Inside a serving robot's base, a wall on the left of the battery joins the bottom plate to the deck above.

Datum: robot's centre on the plate's top face; x left, y rearward, z up, in mm.
- Battery: 6.5 kg, x up to 58, y −155 to 105, 108 high; it slides out rearward.
- Plate: M5 threads at x 72, y −160, −25 and 110.
- Deck: underside at z 176, screwed from above with M5 at x 48, y −98 and 110. It brings up to 350 N.
- Battery straps fit between walls 118 apart and take M4 screws at y −170 and 120 (z 26 and 74), and at y −102 and −54 (z 124.5).
- A board rack hangs on the outer face by M4 screws at y 4 and 36, z 154, and draws out sideways.
- Above z 120, the front shell reaches back to y −140.
- 1,000 a year.

The flanges have to point opposite ways. The battery lies on the plate, so the bottom flange turns outward; the rack must leave sideways, so the top flange turns inward, high above the battery. That makes a Z, laser-cut from 2 mm mild steel, folded twice and powder coated.

The load is light: 350 N on some 244 x 2 mm of wall is under 1 MPa of plain compression. The deck bears on the flange, though, beside the wall: spread evenly along the line of the deck screws, 12 mm off the wall's middle, it would add some 26 MPa of bending. If all of it came in at the two screws themselves, each would bend only some 24 mm of the wall's length (45 degrees to either side), with some 130 MPa, against a yield of about 235. The gauge serves handling and pressed nuts. The inner face stands at x 59, which leaves the battery 1 mm of play.

The wall runs from y −179 to 129 to reach both end straps. In front of y −115 it drops to z 110 and so passes under the front shell, with 5 mm radii at the step. Deck screws come from above and rack screws from outside, where no hand can hold a nut behind them, so those holes are sized for press-in nuts. The strap and plate holes are plain.

CAD program (build123d, mm):

```python
"""Left wall. The robot's left is +x; z = 0 is the floor, 88 mm under the plate's top face."""

from build123d import *

SHEET_T = 2
PLATE_T = 5
PLATE_Z = 83
DECK_Z = 264
PLATE_TOP = PLATE_Z + PLATE_T
BATTERY, BATTERY_Y = (116, 260, 108), -25
BATTERY_TOP = PLATE_TOP + BATTERY[2]
PAD_FITTED = 2
PAD_CLEAR = 3.5
BAY_X, BAY_FRONT, BAY_STEP, BAY_REAR, FLANGE = 59, -179, -115, 129, 22
BAY_FOOT_SCREWS = [(BAY_X + 13, y) for y in (-160, -25, 110)]
BAY_TOP_SCREWS = [(BAY_X - 11, y) for y in (-98, 110)]
STRAP_PITCH = 48
STRAP_HOLE = 13
STRAP_Z = 138
TOP_STRAP_Y = -78
RACK_Y = 20
RACK_PITCH, RACK_SCREW_Z = 32, 242  # over the heat sinks, so that each rack draws out sideways with its boards


def inset(points, t):
    """An open polyline moved by t to its left."""
    ways = [Vector(b[0] - a[0], b[1] - a[1]).normalized() for a, b in zip(points, points[1:])]
    moved = []
    for point, before, after in zip(points, ways[:1] + ways, ways + ways[-1:]):
        way = (before + after) / (1 + before.dot(after))
        moved.append((point[0] - t * way.Y, point[1] + t * way.X))
    return moved


def folded(points, t):
    """The section of a sheet of thickness t that lies left of a polyline, with inside bends of radius t."""
    other = inset(points, t)
    with BuildSketch() as section:
        Polygon(*points, *other[::-1], align=None)
        for a, b, c, mate in zip(points, points[1:], points[2:], other[1:]):
            turns_left = (b[0] - a[0]) * (c[1] - b[1]) > (b[1] - a[1]) * (c[0] - b[0])
            for corner, r in ((b, 2 * t if turns_left else t), (mate, t if turns_left else 2 * t)):
                fillet(section.vertices().sort_by_distance(corner)[0], r)
    return section.face()


def bore(points, way, d, depth):
    """Plain holes that start at points and run along way."""
    return [Solid.make_cylinder(d / 2, depth, Plane(p, z_dir=way)) for p in points]


def through(points, d):
    """Upright holes through everything."""
    return bore([(x, y, -100) for x, y in points], (0, 0, 1), d, 1500)


BATTERY_FRONT, BATTERY_REAR = BATTERY_Y - BATTERY[1] / 2, BATTERY_Y + BATTERY[1] / 2
END_STRAP_HOLES = [(y, STRAP_Z + s * STRAP_PITCH / 2) for y in (BATTERY_FRONT - PAD_FITTED - STRAP_HOLE, BATTERY_REAR + PAD_FITTED + STRAP_HOLE) for s in (-1, 1)]
STRAP_HOLES = END_STRAP_HOLES + [(TOP_STRAP_Y + s * STRAP_PITCH / 2, BATTERY_TOP + PAD_CLEAR + STRAP_HOLE) for s in (-1, 1)]
RACK_HOLES = [(RACK_Y + s * RACK_PITCH / 2, RACK_SCREW_Z) for s in (-1, 1)]

with BuildPart() as wall:
    with BuildSketch(Plane.XZ):
        add(folded([(BAY_X - FLANGE, DECK_Z - SHEET_T), (BAY_X, DECK_Z - SHEET_T), (BAY_X, PLATE_TOP), (BAY_X + FLANGE + SHEET_T, PLATE_TOP)], SHEET_T))
    extrude(amount=200, both=True)
    with BuildSketch(Plane.YZ):
        step = BATTERY_TOP + 2
        Polygon((BAY_FRONT, PLATE_TOP), (BAY_REAR, PLATE_TOP), (BAY_REAR, DECK_Z), (BAY_STEP, DECK_Z), (BAY_STEP, step), (BAY_FRONT, step), align=None)
        fillet(vertices().filter_by(lambda v: abs(v.Y - step) < 1), 5)
    extrude(amount=100, mode=Mode.INTERSECT)
    for holes, d in ((STRAP_HOLES, 4.5), (RACK_HOLES, 5.4)):
        add(bore([(0, y, z) for y, z in holes], (1, 0, 0), d, 100), mode=Mode.SUBTRACT)
    add(through(BAY_FOOT_SCREWS, 5.5) + through(BAY_TOP_SCREWS, 6.4), mode=Mode.SUBTRACT)

result = wall.part
```
